Each pole of a drone's slide-in battery is picked up by a spring contact under the circuit board; the datum is the board's underside, midway between two 1.3 mm holes 4.5 mm apart in a board 0.8 mm thick. The battery's flat contact, 4.9 mm long and 4.6 mm wide, comes to rest 3.7 mm below the board and centred 11.4 mm toward the nose, having slid in from the tail side, and the spring reaches it through an opening 4.9 mm wide that runs from 3.2 to 12.7 mm ahead of the holes. It must press with 1 to 2 N, carry 4 A steadily and 10.5 A in bursts through motor vibration, and allow repeated battery changes; 400,000 a year.

The battery arrives from the tail, so the leaf slopes down toward the nose, at 29° when free and about 24° with the battery in, and the contact slides along under it. The tip turns up again, so it does not catch when the battery is drawn out.

Phosphor bronze springs well, conducts and can be stamped in quantity; gold keeps the contact clean. The leaf is 3.5 x 0.25 mm with a sloping length of about 8 mm. By beam formula, 0.7 mm of preload gives roughly 1.9 N, and 1.9 x 8 / 0.036 = 420 MPa at the root, which calls for spring temper. The board's own give will lower both.

This preload comes from the bend at the foot, which is 29° in the free leaf. With a bend of 24° the lowest point would lie 3.7 mm below the board, so the leaf would only touch the battery's contact and press with 0 N instead of 1 to 2 N. The 5° more, on the same sloping length of 8.2 mm, put the free leaf's lowest point 0.7 mm deeper, 4.4 mm below the board; the battery then lifts it back to about 24°. The preload is set by LEAF_FREE, not by LEAF_ANGLE: a larger LEAF_ANGLE only makes the program shorten the slope.

A 0.4 mm slit divides the tip into two contacts, so one can stay closed while the other bounces. Two tags, one on each side of the foot, stand in the board's holes and keep the leaf straight during soldering. Their bends run across the leaf's, so the blank lies at 45° to the grain.

The part in CadQuery (millimetres):

```python
"""Contact spring. Its foot lies under z = 0, the board's underside; a tag on each side of it stands in the board and keeps the leaf in line."""

import math
import cadquery as cq

BATTERY_AT = (0, -13, 10.1)
CASE = (23, 51, 8.7)
BOARD_Z = 22.5
LEAF = (3.5, 0.25, 0.5)  # width, thickness, inner radius
LEAF_TAG = (1, 1, 1.3)  # width, length, hole
LEAF_SHOULDER = 0.1  # from the foot's edge to a tag's bend
LEAF_FOOT = (1, 2.3)  # behind and ahead of the tags
LEAF_ANGLE = 24  # with the battery in
LEAF_FREE = 5  # degrees that the foot is bent further in the free leaf, as drawn here: 0.7 of preload at the contacts
LEAF_TIP = 1.2
LEAF_SLIT = (0.4, 4.5)  # parts the tip into two contacts: width, length from the tip


def polar(r, angle):
    return r * math.cos(math.radians(angle)), r * math.sin(math.radians(angle))


def chord(r, start, end):
    """The step across a bend of radius r between two headings; a negative r steps back across it."""
    return polar(2 * r * math.sin(math.radians(abs(end - start) / 2)), (start + end) / 2)


width, thick, radius = LEAF
angle = math.radians(LEAF_ANGLE)
drop = BOARD_Z - thick - BATTERY_AT[2] - CASE[2]
slope = (drop - (2 * radius + thick) * (1 - math.cos(angle))) / math.sin(angle)

# headings of the foot, the slope and the tip
ahead = 180
down = ahead + LEAF_ANGLE + LEAF_FREE
up = down - 2 * LEAF_ANGLE

spring = (
    cq.Workplane("YZ")
    .moveTo(LEAF_FOOT[0], 0)
    .polarLine(sum(LEAF_FOOT), ahead)
    .tangentArcPoint(chord(radius + thick, ahead, down))
    .polarLine(slope, down)
    .tangentArcPoint(chord(radius, down, up))
    .polarLine(LEAF_TIP, up)
    .polarLine(thick, up + 90)
    .polarLine(-LEAF_TIP, up)
    .tangentArcPoint(chord(-(radius + thick), up, down))
    .polarLine(-slope, down)
    .tangentArcPoint(chord(-radius, down, ahead))
    .polarLine(-sum(LEAF_FOOT), ahead)
    .close()
    .extrude(width / 2, both=True)
)

tip = spring.val().BoundingBox().ymin
slit = (
    cq.Workplane("XY")
    .box(LEAF_SLIT[0], 1 + LEAF_SLIT[1] * math.cos(angle), 10, centered=(True, False, False))
    .translate((0, tip - 1, -10))
)


def tag_block(grow):
    """The block between the tags, or around them if grown by the thickness."""
    return (
        cq.Workplane("XY", origin=(0, 0, -grow))
        .box(
            width + 2 * (LEAF_SHOULDER + radius + grow),
            LEAF_TAG[0],
            radius + grow + LEAF_TAG[1],
            centered=(True, True, False),
        )
        .edges("|Y and <Z")
        .fillet(radius + grow)
    )


tags = tag_block(thick).cut(tag_block(0))

result = spring.cut(slit).union(tags)
```
